A gantry's end carriage runs along an open rail at up to 2 m/s. At each end it needs a guard that pushes tools, rags or fingers off the rail before the roller block reaches them.

Datum: outer face and leading edge of the carriage's 20 mm steel end plate; heights from the rail's top face. The rail lies 48 to 98 mm out from the plate. Its screw heads, 13 mm across and centred 86 mm out, stand 8 mm up. The roller block with its wiper starts 46 mm behind the leading edge and reaches 45 mm up and 68 mm out. The plate's top edge is at 78 mm. Allow for a 100 N knock at the guard's outer end. It gets replaced when bent. The gantry works inside a fence with a gate switch. 100 a year.

An angle folded from 4 mm S355 sheet is strong enough, and reaches down to 2 mm above the rail. One leg, 45 mm long, lies on the end plate. The other stands out 140 mm at the leading edge, so it covers the whole rail and 42 mm beyond.

The strip is 70.5 mm wide and is set from 2 to 72.5 mm above the rail, so it stays below the plate's top edge. From 75 mm out to the end its lowest 10.5 mm are cut away. That passes 4.5 mm over the screw heads and leaves 4.5 mm beside them, and the low part still covers the block, which reaches 68 mm out. A plain strip, 12.5 mm up all along, would be simpler, but a rag, a spanner or a finger less than 12.5 mm thick would slip under it and be struck by the block's wiper. A single layer of cloth, thinner than 2 mm, can still slip under, so rags must be taken off the rail before the gantry is started.

The guards for the two ends are mirror images: one blank, folded either way. Hands meet them, so the corners are rounded to 3 mm and the cut edges broken by 0.5 mm.

Even so, the guard doesn't make the rail safe for hands: at 2 m/s the steel strikes hard, and it shears over the screw heads. Only the fence protects fingers, so nobody may reach in while the gantry can move.

A 100 N knock at the end bends the leg at the fold: 100 × 136 / (70.5 × 4² / 6) = 72 MPa, well inside the material's yield. A harder blow bends the guard, which is cheap to change. Two M6 screws hold it, through 6.6 mm holes 40 mm apart and 28 mm from the fold's outer face. The inside bend radius is 6 mm.

CAD program (CadQuery, mm):

```python
"""Rail guard. x runs back from the end plate's leading edge and z out from its outer face; y runs up, with 0 at 42.5 mm above the rail.
The guard for the carriage's other end is the mirror image: the same blank, folded the other way."""

import cadquery as cq

CLEAR = {4: 4.5, 5: 5.5, 6: 6.6, 8: 9, 10: 11, 12: 13.5, 16: 17.5}  # ISO 273, medium

GUARD_PATH, GUARD_T, GUARD_W = [(0, 140), (0, 0), (45, 0)], 4, 60
GUARD_DROP, GUARD_NOTCH = 10.5, 75  # the strip reaches this much lower, to 2 above the rail, but only this far out: the screw heads begin 4.5 further on
GUARD_R = 3  # corners of the blank
PLATE_BREAK = 0.5  # chamfers on the cut edges that a hand meets
GUARD_HOLES = [(28, -20), (28, 20)]
BEND_R = 1.5  # inside radius in thicknesses

height, length = GUARD_PATH[0][1], GUARD_PATH[-1][0]
bend = (BEND_R + 1) * GUARD_T  # outside radius

# A strip folded at the corner of its path
guard = (
    cq.Workplane("XZ", origin=(0, GUARD_W / 2, 0))
    .moveTo(0, height)
    .lineTo(0, bend)
    .tangentArcPoint((bend, 0), relative=False)
    .lineTo(length, 0)
    .lineTo(length, GUARD_T)
    .lineTo(bend, GUARD_T)
    .tangentArcPoint((GUARD_T, bend), relative=False)
    .lineTo(GUARD_T, height)
    .close()
    .extrude(GUARD_W + GUARD_DROP)
)

# room for the rail's screw heads
guard = guard.cut(
    cq.Workplane("XY", origin=(0, -GUARD_W, GUARD_NOTCH))
    .box(3 * GUARD_T, GUARD_W, height, centered=(True, True, False))
)

guard = guard.edges().filter(lambda edge: edge.Length() < GUARD_T + 0.1).fillet(GUARD_R)
guard = guard.edges("|Y and >Z").chamfer(PLATE_BREAK)  # runs on round the whole outline, on both faces

guard = (
    guard.copyWorkplane(cq.Workplane("XY", origin=(0, 0, GUARD_T)))
    .pushPoints(GUARD_HOLES)
    .hole(CLEAR[6], GUARD_T)
)

result = guard
```
